One arm of a robot's fork, a sintered nylon plate 3.2 mm thick with an 8 mm reamed hole, swings ±90° on a stainless journal of 4.96 mm and needs a bearing that works in fresh water. The journal rises from a 12 mm shoulder, which faces the plate at a distance of 0.6 mm and limits its end play; the plate's far side must stay flush. Sideways load reaches 46 N, and the laboratory needs 36 bearings a year.

The motion is slow and the load small: 46 N over 5 × 3.2 mm is 2.9 MPa. A plain bush is enough, and phosphor bronze runs on stainless steel in water without rusting. I turn seat and bore in one chucking, so that they are concentric, and part the piece off the bar.

The bore is 5 mm, which gives the journal 0.04 mm of play. The outside is 8.08 mm, for a press fit in the 8 mm hole, with a 0.4 mm chamfer to start it. The sleeve is as long as the plate is thick and ends flush. A 12 mm flange, 0.5 mm thick, fills most of the 0.6 mm in front of the shoulder. It leaves 0.1 mm of end float and keeps the steel off the nylon.

The model, in FreeCAD:

```python
"""Pivot bush."""

import FreeCAD as App
import Part
from FreeCAD import Vector

SHAFT_D = 12
UPPER_T = 3.2
BUSH_D, BUSH_FLANGE, JOURNAL_D = 8, 0.5, 5


def turned(profile):
    """A profile of (radius, z), revolved about Z."""
    points = [Vector(x, 0, z) for x, z in profile]
    face = Part.Face(Part.makePolygon(points + points[:1]))
    return face.revolve(Vector(0, 0, 0), Vector(0, 0, 1), 360)


r = BUSH_D / 2 + 0.04
bore = JOURNAL_D / 2
bush = turned([(bore, -BUSH_FLANGE), (SHAFT_D / 2, -BUSH_FLANGE), (SHAFT_D / 2, 0), (r, 0), (r, UPPER_T - 0.4), (r - 0.4, UPPER_T), (bore, UPPER_T)])

result = bush
Part.show(result)
```
